A palm sander's rocker switch sits in its nose, and we need the part that keeps wood dust out of it while a finger works the rocker through it. Measured from the nose's outer face, an oval of 47 x 26.7 mm, the wall is 1.5 mm thick with an oval opening of 39.1 x 20.3 mm; the switch's panel lies 3.5 mm behind the face, its 21 x 15 mm bezel comes up to 1.4 mm below the face, and the 15.2 x 10.3 mm rocker swings 24 degrees, its raised end reaching 2.7 mm above the face. The housing closes round the part from both sides at assembly, and 100,000 are needed a year.

A finger has to move the rocker through the part, so it is silicone, soft enough to give and stretchy enough to be stripped off its core after pressing. The neck is 39.6 x 20.8 mm, 0.25 mm larger all round than the opening, so the closing housing squeezes it into a seal. Behind the wall a rim of 42.8 x 22.4 mm, 1.4 mm thick, keeps it from being pulled out; it ends 3.2 mm behind the face, 0.3 mm short of the panel.

Outside, the cover rises 5 mm and narrows from 46.2 x 25.9 mm to a 32 x 20 mm face for the fingertip. The top is 1.2 mm thick, which puts its underside 3.8 mm above the nose and leaves 1.1 mm over the raised end of the rocker. So the cover doesn't press on the switch at rest.

The part in CadQuery (millimetres):

```python
"""Switch cover. On the nose's face, looking outward along z."""

import cadquery as cq

GRIP = [
    (-46, 136.5, -54, 111, 23.5),
    (-38, 138.3, -45, 100, 30.5),
    (-26, 140, -30, 91, 35.5),
    (-10, 141, -12, 87.5, 37),
    (8, 141, 6, 88, 37),
    (25, 139, 24, 90.5, 34),
    (42, 135.8, 42, 95.5, 26.5),
    (56, 132.5, 56, 101, 17.5),
]
OVAL = 0.57  # fullness of the grip's sections
NOSE_TOP, NOSE_BOTTOM = cq.Vector(GRIP[0][0], 0, GRIP[0][1]), cq.Vector(GRIP[0][2], 0, GRIP[0][3])
NOSE_LIP = 1.5
PANEL = 3.5
COVER_NECK = (19.8, 10.4)
COVER_FACE = (16, 10)
COVER_H = 5
COVER_T = 1.2
NECK_FULL = 0.62  # fullness of the opening in the nose


def arch(a, b, bulge, full):
    """Half an oval from a to b, as two edges. full: 0.55 is an ellipse, 1 nearly square."""
    a, b, bulge = cq.Vector(a), cq.Vector(b), cq.Vector(bulge)
    crest, half = (a + b) * 0.5 + bulge, (b - a) * 0.5
    return [
        cq.Edge.makeBezier([a, a + bulge * full, crest - half * full, crest]),
        cq.Edge.makeBezier([crest, crest + half * full, b + bulge * full, b]),
    ]


def oval(z, w, h, full=OVAL):
    """An oval wire at height z, 2 w wide and 2 h high, in one smooth edge."""
    left, right = (-w, 0, z), (w, 0, z)
    edges = arch(left, right, (0, -h, 0), full) + arch(right, left, (0, h, 0), full)
    return cq.Face.makeFromWires(cq.Wire.assembleEdges(edges)).clean().outerWire()


def prism(wire, height):
    face = cq.Face.makeFromWires(wire)
    return cq.Workplane(obj=cq.Solid.extrudeLinear(face, cq.Vector(0, 0, height)))


def cover_hollow():
    # Room for the switch's bezel and rocker
    w, h = COVER_NECK
    sections = [
        oval(-PANEL, w - 1.1, h - 1, NECK_FULL),
        oval(1, w - 1.2, h - 1.1, NECK_FULL),
        oval(COVER_H - COVER_T, COVER_FACE[0] - 0.5, h - 1.8, NECK_FULL),
    ]
    return cq.Workplane(obj=cq.Solid.makeLoft(sections, True))


base_w, base_h = GRIP[0][4] - 0.4, (NOSE_TOP - NOSE_BOTTOM).Length / 2 - 0.4
w, h = COVER_NECK

cover = cq.Workplane(
    obj=cq.Solid.makeLoft(
        [
            oval(0, base_w, base_h),
            oval(COVER_H / 2, base_w - 2.4, base_h - 0.8),
            oval(COVER_H, *COVER_FACE),
        ]
    )
)
neck = prism(oval(0, w, h, NECK_FULL), -NOSE_LIP - 0.3)
rim = prism(oval(-NOSE_LIP - 0.3, w + 1.6, h + 0.8), -1.4)  # rim, trapped behind the lip of the nose

result = cover.union(neck).union(rim).cut(cover_hollow())
```
